- Foot and column of a tabletop robot arm; encloses its base motor. 1,000 a year, dusty workshop.
- Datum: floor and vertical axis; x right, y forward, mm.
- Floor: M10 at x ±80, y −130 and 85; area 220 × 280.
- Gear plate: Ø149.9, seated at z 243, six M5 on Ø124 from +x, grease above it; Ø106 boss hangs 11 lower.
- Bearing ring: z 262, eight M5 on Ø162 from 22.5°.
- Motor: 60 square at y −64, z 110 to 201.
- Connector panel: 120 square, y −139, z 20 to 140; M4 108 apart.
- Hatch: 120 × 102, on the slope from (y −142, z 156) to (−97, 262), centred 57 up; M4 at 108 × 90.
- Floor cover: 136 × 196, y −128 to 68; M4 at x ±62, y −85, −30, 25.
- Arm lifted by three M8 eyebolts: two in the base's sides at z 160, one on top of the elbow. Most of the weight is above the lower two, so by these alone it would tip over.
- Loads: 350 N down, 260 N m tilting, up to 400 N m about the axis in a crash.

The inside must be wider than its openings at top and bottom: the column has to reach out past the ring's bolts on thin walls, while the gear plate needs a ledge and the floor cover a rim. A die's steel core couldn't be drawn out, and 1,000 a year wouldn't repay the die. So the base is sand-cast in A356 round one core, then machined.

The column's walls are nominally 7 mm. The rear wall starts at 13, because the panel's seat is sunk into it and at least 7 mm must remain for M4 threads.

The foot is 14 mm thick, faced to 13 under the bolt heads. Tilting pulls 260 / 0.16 = 1.6 kN on the two bolts of one side, which M10 carries easily. Pockets in the column's rear corners give a spanner room at the rear bolts.

The gear plate sits in a Ø150 bore on a ledge with a Ø110 opening. Its six threads are blind, since grease stands over them. The lifting threads go through thickened bosses in the side walls.

The part in CadQuery (millimetres):

```python
"""Base."""

import math
import cadquery as cq

DRAFT, STOCK, WALL, LEAD_IN = 1.2, 2, 6, 0.5
PITCH = {3: 0.5, 4: 0.7, 5: 0.8, 6: 1, 8: 1.25, 10: 1.5}
CLEAR = {3: 3.4, 4: 4.5, 5: 5.5, 6: 6.6, 8: 9, 10: 11}
GASKET_SET = 0.8
SHEET = 2
EARTH_FACE = 14
EARTH_BOSS = 12
EARTH_LIFT = 1
FOOT_HALF, FOOT_BACK, FOOT_FRONT, FOOT_THICK, FOOT_EDGE, FOOT_BLEND, FOOT_CORNER = 95, -145, 100, 14, 15, 6, 9
RELIEF_FLOOR, RELIEF_FRONT, RELIEF_TOP, FOOT_SIDE_HOLE = 67.5, -112, 75, 54  # the reliefs leave a spanner room at the rear bolts
COLUMN_R, BASE_TOP, BASE_WALL, BACK_HALF, BACK_WALL = 92, 262, 7, 67, 13
KNEE_HIGH, TOP_BACK = 156, -97
PANEL_SEAT = -139
PANEL_HALF = 60
PANEL_LOW = 20
PANEL_HIGH = 140
PANEL_SCREW = 6
HATCH_LOW, HATCH_HIGH = 6, 108  # along the slope
LIFT_HOLE_HIGH = 160
KNEE_HOLE_HIGH = 149
LIFT_BOSS_IN = 74  # from J1 to the inner face of each lifting boss
EYE_FACE = 21
FLOOR_HALF, FLOOR_BACK, FLOOR_FRONT, FLOOR_LAP, FLOOR_SEAT = 68, -128, 68, 12, 4.5
EARTH_AT = (0, -123)
RING_PCD = 162
J1_PLATE_D, J1_PLATE_PCD, J1_PLATE_SEAT, J1_PLATE_LOW, J1_LEDGE_D = 150, 124, 243, 232, 110
PLANES = {"x": ("YZ", 1), "y": ("XZ", -1), "z": ("XY", 1)}  # sketches lie in (y, z), (x, z) and (x, y)
CENTRE = [(0, 0)]


def level(axis, at):
    plane, sign = PLANES[axis]
    return cq.Workplane(plane).workplane(offset=sign * at)


def polar(r, angle, centre=(0, 0)):
    return centre[0] + r * math.cos(math.radians(angle)), centre[1] + r * math.sin(math.radians(angle))


def circle_of(count, pcd, start=0):
    return [polar(pcd / 2, start + 360 * k / count) for k in range(count)]


def corners(wide, high, centre=(0, 0)):
    return [(centre[0] + i * wide / 2, centre[1] + j * high / 2) for i, j in ((1, 1), (-1, 1), (-1, -1), (1, -1))]


def disc(d, centre=(0, 0)):
    return cq.Wire.makeCircle(d / 2, cq.Vector(*centre), cq.Vector(0, 0, 1))


def outline(*points):
    """A polygon; a third number rounds that corner."""
    face = cq.Face.makeFromWires(cq.Wire.makePolygon([cq.Vector(*p[:2]) for p in points], close=True))
    for u, v, r in (p for p in points if len(p) > 2 and p[2]):
        corner = min(face.Vertices(), key=lambda vertex: math.dist((vertex.X, vertex.Y), (u, v)))
        face = face.fillet2D(r, [corner])
    return face.outerWire()


def slab(u0, u1, v0, v1, r=0):
    return outline((u0, v0, r), (u1, v0, r), (u1, v1, r), (u0, v1, r))


def hull(*circles):
    """The band round circles (u, v, r), which are given anticlockwise."""
    pairs = list(zip(circles, circles[1:] + circles[:1]))
    outward = [math.degrees(math.atan2(b[1] - a[1], b[0] - a[0]) - math.acos((a[2] - b[2]) / math.dist(a[:2], b[:2]))) for a, b in pairs]
    edges = []
    for (a, b), before, angle in zip(pairs, outward[-1:] + outward, outward):
        edges += [
            cq.Edge.makeCircle(a[2], cq.Vector(*a[:2]), cq.Vector(0, 0, 1), before, before + (angle - before) % 360),
            cq.Edge.makeLine(cq.Vector(*polar(a[2], angle, a)), cq.Vector(*polar(b[2], angle, b))),
        ]
    return cq.Wire.assembleEdges(edges)


def prism(plan, axis, start, end, draft=0):
    """The plan drawn out from start to end; it narrows by the draft."""
    solid = cq.Workplane("XY").add(plan).toPending().extrude(abs(end - start), taper=draft)
    if (end - start) * PLANES[axis][1] < 0:
        solid = solid.mirror("XY")
    return cq.Workplane(obj=solid.val().moved(level(axis, start).plane.location))


def beyond(axis, at, side):
    """All that lies on that side of a level."""
    return level(axis, at).rect(1200, 1200).extrude(side * 400)


def holes(axis, mouth, floor, spots, d, kind="flat", through=False, over=0):
    """Like holes along an axis, from mouth to floor. Kinds: flat, tapped, seat (bored, with a lead-in).
    Metal may stand over the mouth."""
    r, depth, top = d / 2, abs(mouth - floor), over + 0.01
    section = [(0, top)]
    if kind == "seat":
        section += [(r + LEAD_IN, top), (r + LEAD_IN, 0), (r, -LEAD_IN)]
    else:
        section += [(r, top)]
    section += [(r, -depth)]
    if kind == "tapped" and not through:
        core, deep = (d - PITCH[d]) / 2, depth + 1.6 * PITCH[d]
        section += [(core, -depth), (core, -deep), (0, -deep - core * math.tan(math.radians(20)))]
    else:
        section += [(0, -depth)]
    out = math.copysign(1, (mouth - floor) * PLANES[axis][1])
    tool = cq.Workplane("XZ").polyline([(u, out * z) for u, z in section]).close().revolve(360, (0, 0), (0, 1)).val()
    return level(axis, mouth).pushPoints(spots).eachpoint(lambda spot: tool.moved(spot), True)


KNEE_Y = FOOT_BACK + (KNEE_HIGH + STOCK) * math.tan(math.radians(DRAFT))
SLOPE = cq.Plane(origin=(0, KNEE_Y, KNEE_HIGH), xDir=(1, 0, 0), normal=(0, KNEE_HIGH - BASE_TOP, TOP_BACK - KNEE_Y))
PLANES["slope"] = (SLOPE, 1)
HATCH_SEAT = -SHEET - GASKET_SET
EARTH_TOP = FOOT_THICK + EARTH_LIFT
FOOT_BOLTS = [(x, y) for x in (FOOT_HALF - FOOT_EDGE, FOOT_EDGE - FOOT_HALF) for y in (FOOT_BACK + FOOT_EDGE, FOOT_FRONT - FOOT_EDGE)]
PANEL_SPOTS = corners(2 * (PANEL_HALF - PANEL_SCREW), PANEL_HIGH - PANEL_LOW - 2 * PANEL_SCREW, (0, (PANEL_HIGH + PANEL_LOW) / 2))
HATCH_SPOTS = corners(2 * (PANEL_HALF - PANEL_SCREW), HATCH_HIGH - HATCH_LOW - 2 * PANEL_SCREW, (0, (HATCH_HIGH + HATCH_LOW) / 2))
FLOOR_SPOTS = [(side * (FLOOR_HALF - FLOOR_LAP / 2), y) for side in (1, -1) for y in (-85, -30, 25)]
RING_SPOTS = circle_of(8, RING_PCD, 22.5)
KNEE_SPOTS = [(side * (PANEL_HALF - PANEL_SCREW), KNEE_HOLE_HIGH) for side in (1, -1)]
FOOT_PLAN = outline((-FOOT_HALF, FOOT_BACK, 6), (FOOT_HALF, FOOT_BACK, 6), (FOOT_HALF, FOOT_FRONT - FOOT_CORNER, 2), (FOOT_HALF - FOOT_CORNER, FOOT_FRONT, 2),
                    (FOOT_CORNER - FOOT_HALF, FOOT_FRONT, 2), (-FOOT_HALF, FOOT_FRONT - FOOT_CORNER, 2))


def panel_outline(low, high, more=0):
    return slab(-PANEL_HALF - more, PANEL_HALF + more, low - more, high + more, PANEL_SCREW + 1 + more)


def panel_window(low, high):
    """A window whose corners stay for the screws."""
    inner, outer, rim, land = PANEL_HALF - 12, PANEL_HALF - 8, 5, 13
    return outline(*[(side * u, v, r) for side, run in ((1, 1), (-1, -1)) for u, v, r in
                     [(inner, low + rim, 5), (outer, low + land + 4, 12), (outer, high - land - 4, 12), (inner, high - rim, 5)][::run]])


def floor_outline(more=0):
    return slab(-FLOOR_HALF - more, FLOOR_HALF + more, FLOOR_BACK - more, FLOOR_FRONT + more, 40 + more)


def column_plan(wall=0, back=0, r=4):
    return hull((0, 0, COLUMN_R - wall), (r + wall - BACK_HALF, FOOT_BACK + back + r, r), (BACK_HALF - wall - r, FOOT_BACK + back + r, r))


BASE_CUTS = {
    "floor plate seat": prism(floor_outline(0.5), "z", 0, FLOOR_SEAT),
    "floor plate threads": holes("z", FLOOR_SEAT, FOOT_THICK + 1, FLOOR_SPOTS, 4, "tapped", True),
    "inner earth thread": holes("z", FLOOR_SEAT, FOOT_THICK + 1, [EARTH_AT], 4, "tapped", True),
    "inner earth face": holes("z", EARTH_TOP + STOCK, EARTH_TOP, [EARTH_AT], EARTH_FACE),
    "foot bolts": holes("z", 0, FOOT_THICK + 2, FOOT_BOLTS, CLEAR[10], through=True),
    "foot bolt faces": holes("z", FOOT_THICK, FOOT_THICK - 1, FOOT_BOLTS, 22, over=6),
    "drive plate seat": holes("z", BASE_TOP, J1_PLATE_SEAT, CENTRE, J1_PLATE_D, "seat"),
    "drive plate threads": holes("z", J1_PLATE_SEAT, J1_PLATE_SEAT - 7.5, circle_of(6, J1_PLATE_PCD), 5, "tapped"),  # blind, since grease stands over them
    "ring threads": holes("z", BASE_TOP, BASE_TOP - 12, RING_SPOTS, 5, "tapped"),
    "panel seat": prism(panel_outline(PANEL_LOW, PANEL_HIGH, 1), "y", FOOT_BACK, PANEL_SEAT),
    "panel window": prism(panel_window(PANEL_LOW, PANEL_HIGH), "y", PANEL_SEAT, FOOT_BACK + BACK_WALL + 4),
    "panel threads": holes("y", PANEL_SEAT, FOOT_BACK + BACK_WALL + 4, PANEL_SPOTS, 4, "tapped", True),
    "earth thread": holes("y", KNEE_Y, KNEE_Y + 8, KNEE_SPOTS[:1], 4, "tapped", over=1),
    "knee screw face": holes("y", KNEE_Y, KNEE_Y + 0.5, KNEE_SPOTS[1:], 9, over=1),
    "knee thread": holes("y", KNEE_Y + 0.5, KNEE_Y + BACK_WALL + 2, KNEE_SPOTS[1:], 4, "tapped", True),
    "foot threads": holes("y", FOOT_BACK, FOOT_BACK + 10, [(45, FOOT_THICK / 2), (-45, FOOT_THICK / 2)], 6, "tapped"),
    "hatch seat": prism(panel_outline(HATCH_LOW, HATCH_HIGH, 1), "slope", 0, HATCH_SEAT),
    "hatch window": prism(panel_window(HATCH_LOW, HATCH_HIGH - 16), "slope", HATCH_SEAT, -BACK_WALL - 1),
    "hatch threads": holes("slope", HATCH_SEAT, HATCH_SEAT - 9, HATCH_SPOTS, 4, "tapped"),
}
for name, side in (("right", 1), ("left", -1)):
    BASE_CUTS.update({
        f"lifting face {name}": holes("x", side * 89, side * 86, [(0, LIFT_HOLE_HIGH)], EYE_FACE, over=1),
        f"lifting thread {name}": holes("x", side * 86, side * 73, [(0, LIFT_HOLE_HIGH)], 8, "tapped", True),
        f"foot thread {name}": holes("x", side * FOOT_HALF, side * (FOOT_HALF - 10), [(FOOT_SIDE_HOLE, FOOT_THICK / 2)], 6, "tapped"),
        f"relief {name}": prism(slab(FOOT_BACK - 8, RELIEF_FRONT, FOOT_THICK - 1, RELIEF_TOP, 6.5), "x", side * FOOT_HALF, side * RELIEF_FLOOR),
    })

base_blank = (
    prism(column_plan(), "z", -STOCK, BASE_TOP + STOCK, DRAFT)
    .union(level("z", -STOCK).rect(400, 400).extrude(FOOT_THICK + STOCK))
    .edges(cq.selectors.BoxSelector((-190, -190, FOOT_THICK - 1), (190, 190, FOOT_THICK + 1)))
    .fillet(FOOT_BLEND)
    .intersect(prism(FOOT_PLAN, "z", -STOCK, BASE_TOP + STOCK, DRAFT))
    .cut(beyond("slope", 0, 1))
)

base_room = (
    prism(column_plan(BASE_WALL, BACK_WALL, 8), "z", FOOT_THICK, BASE_TOP - 8, DRAFT)
    .cut(beyond("slope", -BACK_WALL, 1))
    .cut(prism(disc(2 * COLUMN_R - 10), "z", J1_PLATE_LOW, BASE_TOP))
)
for side in (1, -1):
    base_room = (
        base_room
        .cut(prism(disc(24, (0, LIFT_HOLE_HIGH)), "x", side * COLUMN_R, side * LIFT_BOSS_IN, 10))
        .cut(prism(slab(FOOT_BACK, RELIEF_FRONT + 8, 0, RELIEF_TOP + 8, 6), "x", side * 75, side * (RELIEF_FLOOR - WALL), 10))
    )
base_room = (
    base_room
    .cut(prism(disc(EARTH_BOSS, EARTH_AT), "z", EARTH_TOP + STOCK, EARTH_TOP - STOCK))
    .union(prism(floor_outline(-FLOOR_LAP), "z", -STOCK, FOOT_THICK))
    .union(prism(disc(J1_LEDGE_D), "z", J1_PLATE_LOW, J1_PLATE_SEAT + STOCK))
    .union(prism(disc(J1_PLATE_D - 2 * STOCK), "z", J1_PLATE_SEAT + STOCK, BASE_TOP + STOCK))
)

part = base_blank.cut(base_room).cut(beyond("z", 0, -1)).cut(beyond("z", BASE_TOP, 1))
for cut in BASE_CUTS.values():
    part = part.cut(cut)

result = part
```
